The side skins of our floor carrier have a wheel opening with a raw edge and a view into the chassis. I need a liner behind each opening that screens at least the outer 60 mm of the gap round the wheel.

Take the wheel's axle as datum. The opening has a radius of 164 mm about it, with straight sides down to the skin's lower edge, 115 mm below. The wheel is 310 mm across and can rise up to 10 mm towards the skin's arch, the skin's lean included. It stays wholly behind the skin, so it can rise past the edge of the opening without touching it. Frame plates stand 170 mm to one side of the axle and 177 mm to the other. The skin is 4 mm mild steel and gets powder-coated with the liner on it. There is no load beyond knocks and dirt. We need 120 a year.

A strip of 2 mm S235, laser cut and rolled into an upturned U, then welded to the back of the skin. Mild steel welds to the skin and takes the same coat.

Inside, the U is 328 mm wide, so its legs continue the straight sides of the opening. At 332 mm outside it passes the nearer frame plate with 170 − 166 = 4 mm to spare.

The crown can't simply follow the opening: 164 − 155 leaves 9 mm, and the wheel rises 10. I therefore set the centre of the arc 10 mm above the axle. The crown's inside is then at 174 mm, and 9 mm remain with the wheel fully up. The legs run straight down to the skin's lower edge.

The liner is 70 mm deep, which covers the 60 asked for.

The model, in CadQuery:

```python
"""Arch liner."""

import cadquery as cq

SKIRT = 40
ARCH_R = 164
LINER_T = 2
LINER_W = 70
LINER_RISE = 10  # the liner's crown stands above the arch, clear of a wheel that rocks up
WHEEL_D = 310
AXLE_Z = WHEEL_D / 2


def make_arch_liner():
    outer_r = ARCH_R + LINER_T
    bottom = SKIRT - AXLE_Z
    return (
        cq.Workplane("XY")
        .moveTo(-outer_r, bottom)
        .lineTo(-outer_r, LINER_RISE)
        .threePointArc((0, LINER_RISE + outer_r), (outer_r, LINER_RISE))
        .lineTo(outer_r, bottom)
        .lineTo(ARCH_R, bottom)
        .lineTo(ARCH_R, LINER_RISE)
        .threePointArc((0, LINER_RISE + ARCH_R), (-ARCH_R, LINER_RISE))
        .lineTo(-ARCH_R, bottom)
        .close()
        .extrude(-LINER_W)
    )


result = make_arch_liner()
```
